A toy's arm is a chain of three flat links that are posed by hand. This is the middle one.
- Joints: a 2 mm rivet at the elbow and another at the wrist, 20 mm apart, both parallel to the toy's shoulder axis. Rivet heads are 3.8 mm across.
- The links above and below lie flat against it, one on each face, and their ends are 8 mm across. Friction between the faces holds the pose.
- On one side of the toy the link's centre line hangs 6.8 mm ahead of the axis of a key shank, 4 mm in diameter, which it must not touch.
- A finger may push the hand sideways with 2 N, 36 mm from the elbow. The link must not stay bent.
- Bare metal look, dry rooms.
- Two in each toy, 200,000 a year.

A flat link with two holes is one press stroke: 0.8 mm DC01, pierced and blanked together, so the 20 mm between the holes comes from the die. Tumbling takes off the burrs that would scratch fingers and spoil the friction faces, and zinc keeps the metal look.

Both ends are 8 mm across, like the links that they meet, so the joints look even and the rivet heads have a full face around them. Half that width leaves 6.8 − 2 − 4 = 0.8 mm to the key shank. The holes are 2.1 mm for the 2 mm rivets.

The weakest section is across the elbow hole, 5.9 mm of metal. A push of 2 N at 36 mm gives 72 N mm, and 72 × 6/(5.9 × 0.8²) = 114 MPa, below the yield of soft sheet.

The model, in build123d:

```python
"""Forearm."""

from math import asin, cos, degrees, radians, sin
from build123d import *

ARM_T = 0.8
FORE_L = 20
ELBOW_D = 8
WRIST_D = 8
RIVET_D = 2
PLAY = 0.1


def polar(r, angle):
    return r * cos(radians(angle)), r * sin(radians(angle))


def both_sides(half):
    """Corners (x, y, radius) of the side toward +x, from the bottom up, and their mirror image."""
    return half + [(-x, y, r) for x, y, r in half[::-1] if x]


def rounded(corners):
    with BuildSketch() as face:
        Polygon(*[(x, y) for x, y, _ in corners], align=None)
        for x, y, r in corners:
            if r:
                fillet(face.vertices().sort_by_distance((x, y, 0))[0], r)
    return face.sketch


def link_outline(length, top_d, end_d):
    """Two round ends, at the origin and length below it, and the tangents between them."""
    lean = degrees(asin((top_d - end_d) / 2 / length))
    (a, b), (c, d) = polar(top_d / 2, -lean), polar(end_d / 2, -lean)
    with BuildSketch() as face:
        Circle(top_d / 2)
        with Locations((0, -length)):
            Circle(end_d / 2)
        add(rounded(both_sides([(c, d - length, 0), (a, b, 0)])))
    return face.sketch


with BuildPart() as part:
    with BuildSketch():
        add(link_outline(FORE_L, ELBOW_D, WRIST_D))
        with Locations((0, 0), (0, -FORE_L)):
            Circle((RIVET_D + PLAY) / 2, mode=Mode.SUBTRACT)
    extrude(amount=ARM_T)

result = part.part
```
